- Lower half of a light box that slides out of a gel-imaging cabinet, with ultraviolet tubes inside. 300 a year.
- Sizes in mm: x back from the front face, y left of the middle, z above the underside.
- Slides, 35 high, at y ±125, z 25; M4 screws at x 35, 215.
- Cover: underside z 78.8, inside bends 1.2; side skirts 250.8 apart reach z 58; M3 screws at x 15.5, 190.5, z 65.
- Lamp pan on M3 posts at x 78, 238, y ±96. Its walls hide the tubes from z 36 to 66; ballast beneath.
- Floor: 80 mm fan blowing up, x 158, y −78, screws 71.5 apart; M4 earth studs for the case and the cover at x 257.5, y 45 and x 192.5, y 108.
- Rear: inlet 27.5 x 20, y 90, z 16, M3 screws 40 apart; 10 N magnet stops and holds the box at x 316, y −100, z 18.
- Front: snap-in switch 19.2 x 13, y 54, z 14.5.
- Fully out: 4 kg plus 20 N. Buffer drips.

The magnet must grip the rear wall itself, so the body is magnetic steel: DC01, 1.21 mm, laser-cut, bent and powder-coated against buffer. At 300 a year this needs no press tool. The two earth studs are welded on before the coat and masked while it is sprayed, since paint would insulate them; they need no holes. Fully out, the slides' four screws carry 4 x 9.81 + 20 = 59 N between them.

One blank folds into a tray 316 x 250 mm. The front and rear walls reach the cover. The side walls stop 1.2 mm lower to clear its inside bends, and run the full length to shade the open corners. Each side skirt has 0.4 mm of play for the coat.

Air enters through eleven slots under the fan at the right and leaves through twenty in the left wall, so it crosses the ballast. The left slots are 12 mm high, from z 44 to 56. That fits between the slide's top at 42.5 and the skirt's edge at 58, and lies behind the lamp pan's wall, so no tube shines straight out.

The part in FreeCAD (millimetres):

```python
"""Light box body, in its place in the cabinet: the front face is at x = 42.5, the underside at z = 34."""

import math
import FreeCAD as App
import Part
from FreeCAD import Vector

T = 1.21  # sheet of chassis; every bend has one thickness inside
BEND = 2 * T
AXIS = 193  # optical axis, on the middle plane
CLEAR = {3: 3.4, 4: 4.5, 5: 5.5}
VENT_W, VENT_PITCH = 4, 12
GRILLE_PITCH = 6  # slots under the fan
BOX_L, BOX_W, BOX_X, BOX_Z, BOX_TOP = 316, 250, 200.5, 34, 114
BOX_FRONT, BOX_REAR = BOX_X - BOX_L / 2, BOX_X + BOX_L / 2
TUBE_PITCH = 54
SLIDE_Z = 59
DRAWER_RAIL_HOLES = (35, 215)
ROCKER_CUT = (19.2, 13)
BOX_INLET_CUT = (27.5, 20)
INLET_PITCH = 40
BOX_FAN_SIZE = (80, 25, 71.5)  # side, depth, pitch of the screws


def grid(centre, pitches):
    return [centre + Vector(i * pitches[0] / 2, j * pitches[1] / 2, 0) for i in (-1, 1) for j in (-1, 1)]


def both_sides(half, points):
    return [Vector(x, s * half, z) for s in (-1, 1) for x, z in points]


UP, REARWARD, LEFT = Vector(0, 0, 1), Vector(1, 0, 0), Vector(0, 1, 0)
BOX_VENTS = Vector(BOX_X, BOX_W / 2, 84)
DRAWER_RAIL_SCREWS = both_sides(BOX_W / 2, [(BOX_FRONT + x, SLIDE_Z) for x in DRAWER_RAIL_HOLES])
BOX_SCREWS = both_sides(BOX_W / 2, [(AXIS + x, BOX_TOP - 15) for x in (-135, 40)])  # all in reach with the box drawn out
PAN_POSTS = grid(Vector(BOX_X, 0, BOX_Z), (160, 192))
BOX_INLET = Vector(BOX_REAR, 90, BOX_Z + 16)
BOX_INLET_SCREWS = [BOX_INLET + LEFT * (s * INLET_PITCH / 2) for s in (-1, 1)]
BOX_FAN = Vector(BOX_X, -78, BOX_Z)  # blows up at the pan
BOX_FAN_SCREWS = grid(BOX_FAN, [BOX_FAN_SIZE[2]] * 2)
ROCKER = Vector(BOX_FRONT, TUBE_PITCH, BOX_Z + 14.5)
PRESSED = {"Clinch nut M3": 4.2, "Clinch nut M4": 5.4, "Stud M3x8": 3}  # the hole that each is pressed into


def block(x, y, z):
    """A box between two values on each axis."""
    spans = [sorted(v) for v in (x, y, z)]
    return Part.makeBox(*[high - low for low, high in spans], Vector(*[low for low, high in spans]))


def fold(along, half, rim, start, end, about=0):
    """Sheet bent to a U between outside faces, that runs from start to end along x or y."""
    def at(across, z):
        return Vector(start, about + across, z) if along == "x" else Vector(about + across, start, z)

    def bend(s, radius):
        """Start, middle and end of an arc from wall to floor."""
        across, z, k = s * (half - BEND), BOX_Z + BEND, radius * math.sqrt(0.5)
        return at(across + s * radius, z), at(across + s * k, z - k), at(across, z - radius)

    def line(*points):
        return [Part.LineSegment(a, b).toShape() for a, b in zip(points, points[1:])]

    def arc(points):
        return [Part.Arc(*points).toShape()]

    outer_1, outer_2 = bend(-1, BEND), bend(1, BEND)
    inner_1, inner_2 = bend(-1, T), bend(1, T)
    edges = arc(outer_1) + line(outer_1[2], outer_2[2]) + arc(outer_2[::-1])
    edges += line(outer_2[0], at(half, rim), at(half - T, rim), inner_2[0])
    edges += arc(inner_2) + line(inner_2[2], inner_1[2]) + arc(inner_1[::-1])
    edges += line(inner_1[0], at(T - half, rim), at(-half, rim), outer_1[0])
    direction = REARWARD if along == "x" else LEFT
    return Part.Face(Part.Wire(edges)).extrude(direction * (end - start))


def pierce(places, normal, d, reach=4):
    return [Part.makeCylinder(d / 2, 2 * reach, p - normal * reach, normal) for p in places]


def cut_out(place, size):
    """A rectangular opening in the front or rear wall."""
    return Part.makeBox(8, size[0], size[1], place - Vector(4, size[0] / 2, size[1] / 2))


def slot(place, along, normal, length, reach=2):
    run, tip = along * ((length - VENT_W) / 2), along * (VENT_W / 2)
    side = normal.cross(along) * (VENT_W / 2)
    middle = place - normal * reach
    a, b = middle - run, middle + run
    outline = [Part.LineSegment(a - side, b - side), Part.Arc(b - side, b + tip, b + side),
               Part.LineSegment(b + side, a + side), Part.Arc(a + side, a - tip, a - side)]
    return Part.Face(Part.Wire([c.toShape() for c in outline])).extrude(normal * (2 * reach))


def vents(place, length, count):
    return [slot(place + REARWARD * ((n - (count - 1) / 2) * VENT_PITCH), UP, LEFT, length) for n in range(count)]


def grille(place, d):
    """Slots across a circle."""
    rows = int(d / 2 / GRILLE_PITCH - 0.5)
    return [slot(place + LEFT * y, REARWARD, UP, round(2 * math.sqrt(d * d / 4 - y * y)))
            for y in range(-rows * GRILLE_PITCH, rows * GRILLE_PITCH + 1, GRILLE_PITCH)]


body = fold("x", BOX_W / 2, BOX_TOP - BEND, BOX_FRONT + BEND, BOX_REAR - BEND)
ends = fold("y", BOX_L / 2, BOX_TOP - T, BEND - BOX_W / 2, BOX_W / 2 - BEND, BOX_X)
# the side walls run on to shade the corners
sides = [block((BOX_FRONT, BOX_REAR), (s * BOX_W / 2, s * (BOX_W / 2 - T)), (BOX_Z + BEND + T, BOX_TOP - BEND)) for s in (-1, 1)]
body = body.multiFuse([ends] + sides).removeSplitter()

cuts = vents(BOX_VENTS, 12, 20)
cuts += grille(BOX_FAN, BOX_FAN_SIZE[0] - 6)
cuts.append(cut_out(ROCKER, ROCKER_CUT))
cuts.append(cut_out(BOX_INLET, BOX_INLET_CUT))
cuts += pierce(BOX_FAN_SCREWS, UP, CLEAR[5])
cuts += pierce(BOX_SCREWS, LEFT, PRESSED["Clinch nut M3"], reach=2)
cuts += pierce(BOX_INLET_SCREWS, REARWARD, PRESSED["Clinch nut M3"], reach=2)
cuts += pierce(DRAWER_RAIL_SCREWS, LEFT, PRESSED["Clinch nut M4"], reach=2)
cuts += pierce(PAN_POSTS, UP, PRESSED["Stud M3x8"], reach=2)

result = body.cut(cuts).removeSplitter()
Part.show(result)
```
